Eighty of these a year go round 250 mL laboratory bottles, 70 mm across and 138 mm high, which stand on a fume hood's worktop with tubes in their caps. Each one steadies its bottle when a tube tugs lightly at the cap and keeps it off its neighbours, the nearest of which stands 92.9 mm away, centre to centre, in a holder of its own. Bottles are lifted in and out from above, and spilt solvent has to be seen and wiped up.

Spills decide the form: a solid cup would hide them, so this is a collar on legs. The ring's bore is 72 mm, 2 mm over the bottle, which lets a bottle in and out without a struggle. Its outside is 92 mm, and two neighbours at 92.9 mm just clear each other.

The ring is 6 mm thick with its top 32 mm above the worktop, low enough to leave the label in view. Six legs of 8 mm stand under it on a circle of 82 mm, so a leaning bottle meets a footing wider than its own. Even with 10 N against the ring, each leg bends with only 1.7 N x 26 mm, under 1 MPa.

Resin printing suits eighty a year without tooling. With the collar down on the build plate the legs grow upward and need no supports. The ring's top edges have 0.5 mm chamfers. How strong a tug tips bottle and holder, and how the resin stands up to repeated solvent splashes, are still to be tested.

The model, in build123d:

```python
"""Reagent holder."""

from build123d import *

CUT = Mode.SUBTRACT
LEAD_IN = 0.5
BOTTLE = {100: (56, 100), 250: (70, 138), 1000: (101, 225), 5000: (182, 326)}  # ISO 4796-1, across and high
HOLDER_H, HOLDER_T, HOLDER_RIM, HOLDER_PLAY, HOLDER_LEGS, HOLDER_LEG_D = 32, 6, 10, 2, 6, 8
size = 250

bore = BOTTLE[size][0] + HOLDER_PLAY
with BuildPart() as holder:
    with BuildSketch(Plane.XY.offset(HOLDER_H)):
        Circle(bore / 2 + HOLDER_RIM)
        Circle(bore / 2, mode=CUT)
    extrude(amount=-HOLDER_T)
    chamfer(holder.faces().sort_by(Axis.Z)[-1].edges(), LEAD_IN)
    with BuildSketch(), PolarLocations((bore + HOLDER_RIM) / 2, HOLDER_LEGS):
        Circle(HOLDER_LEG_D / 2)
    extrude(amount=HOLDER_H - HOLDER_T)

result = holder.part
```
